- Front cross member of the bumper frame on a 76 kg underwater crawler.
- Datum: its own middle.
- It closes the space between two side rails, 25 mm square, whose inner faces are 520 mm apart.
- Two 25 mm square legs stand under it, 209.5 mm either side of the middle.
- A lifting handle of 10 mm rod joins its front face at 47 mm either side. Lifting the nose pulls there with 375 N.
- A 6 mm pad lies on top. At 78 mm either side, M6 screw tips come 1 mm through the pad.
- Everything except those screws is joined for good.
- It goes under water to 25 m and must not trap water or pressure. 40 a year.

I match the rails: 25 mm square tube with a 2 mm wall, so top and bottom faces run flush and the weld is a plain butt. Stainless 316 welds to the rest of the frame and needs no coating. Both ends are sawn square at 520 mm; there is nothing to mill.

Two 7 mm holes pass through top and bottom at 78 mm from the middle. They clear the screw tips, vent the tube during welding, and let it flood and drain.

The holes are also the section to check. Each leg holds half the lift, 187.5 N, 131.5 mm from the nearer hole: 24.7 N m. The tube's section modulus there is about 930 mm³, which gives 27 MPa, far below the yield of 316.

The part in CadQuery (millimetres):

```python
"""Front tube."""

import cadquery as cq

LOOSE = 7
WIDTH = 595
ROLLER_D = 50
RAIL_Y = (WIDTH - ROLLER_D) / 2
TUBE = 25
TUBE_WALL = 2
TUBE_R = 3
DECK_SCREWS = (-78, 78)


def square_tube(size, length):
    bore = size - 2 * TUBE_WALL
    inside = cq.Workplane("XY").box(length, bore, bore).edges("|X").fillet(TUBE_R - TUBE_WALL)
    return cq.Workplane("XY").box(length, size, size).edges("|X").fillet(TUBE_R).cut(inside)


result = (
    square_tube(TUBE, 2 * RAIL_Y - TUBE)
    .faces(">Z")
    .workplane(origin=(0, 0, 0))
    .pushPoints([(x, 0) for x in DECK_SCREWS])
    .hole(LOOSE)  # drains, and room for the deck screws' tips
)
```
